Design the pull for a drawer-like laboratory rack, 600 a year, used with gloved fingers that need 18 mm of clear depth. It mounts on the outside of a flat, upright 1.5 mm steel plate with two 4.5 mm holes, level with each other and 80 mm apart, reachable from behind, and may stand out up to 60 mm. At the middle of the grip it must take 100 N straight out and 40 N upward without yielding, and it meets solvent splashes and wiping with 70% ethanol.

A U of round bar gives a smooth grip in one piece. I bend it from 6 mm 304 and polish it.

The bar's centre line stands 23 mm from the plate, which leaves 20 mm for the fingers. For the pull, I take the ends as free to turn: 100 N x 80 mm / 4 on a section modulus of 21.2 mm³ is 94 MPa, against a yield strength of about 205 MPa. For the lift, each foot sees 20 N x 23 mm = 460 N·mm. Its tapped section has 17 mm³ left, so the stress is 27 MPa.

Both ends are tapped M4 for screws from behind the plate. The thread is 8 mm deep in a 10.5 mm drilling. The bends have a 7 mm centre-line radius and leave 16 mm of straight leg, so the drilling stays out of the curve.

The part in FreeCAD (millimetres):

```python
"""Handle."""

import math

import FreeCAD as App
import Part
from FreeCAD import Vector

BAR_D = 6
HANDLE_CENTRES = 80
HANDLE_REACH = 23
HANDLE_R = 7
HANDLE_SCREW = 4
HANDLE_TAP_DRILL = 3.3
HANDLE_THREAD, HANDLE_DRILLED = 8, 10.5

y = HANDLE_CENTRES / 2
bend_x = -HANDLE_REACH + HANDLE_R
bend_y = y - HANDLE_R
d = HANDLE_R * math.sqrt(0.5)

path = Part.Wire([
    Part.LineSegment(Vector(0, -y, 0), Vector(bend_x, -y, 0)).toShape(),
    Part.Arc(
        Vector(bend_x, -y, 0),
        Vector(bend_x - d, -bend_y - d, 0),
        Vector(-HANDLE_REACH, -bend_y, 0),
    ).toShape(),
    Part.LineSegment(Vector(-HANDLE_REACH, -bend_y, 0), Vector(-HANDLE_REACH, bend_y, 0)).toShape(),
    Part.Arc(
        Vector(-HANDLE_REACH, bend_y, 0),
        Vector(bend_x - d, bend_y + d, 0),
        Vector(bend_x, y, 0),
    ).toShape(),
    Part.LineSegment(Vector(bend_x, y, 0), Vector(0, y, 0)).toShape(),
])
profile = Part.Wire([Part.makeCircle(BAR_D / 2, Vector(0, -y, 0), Vector(1, 0, 0))])
handle = path.makePipeShell([profile], True, False)

for hole_y in (-y, y):
    start = Vector(0, hole_y, 0)
    handle = handle.cut(Part.makeCylinder(HANDLE_SCREW / 2, HANDLE_THREAD, start, Vector(-1, 0, 0)))
    handle = handle.cut(Part.makeCylinder(HANDLE_TAP_DRILL / 2, HANDLE_DRILLED, start, Vector(-1, 0, 0)))

result = handle
Part.show(result)
```
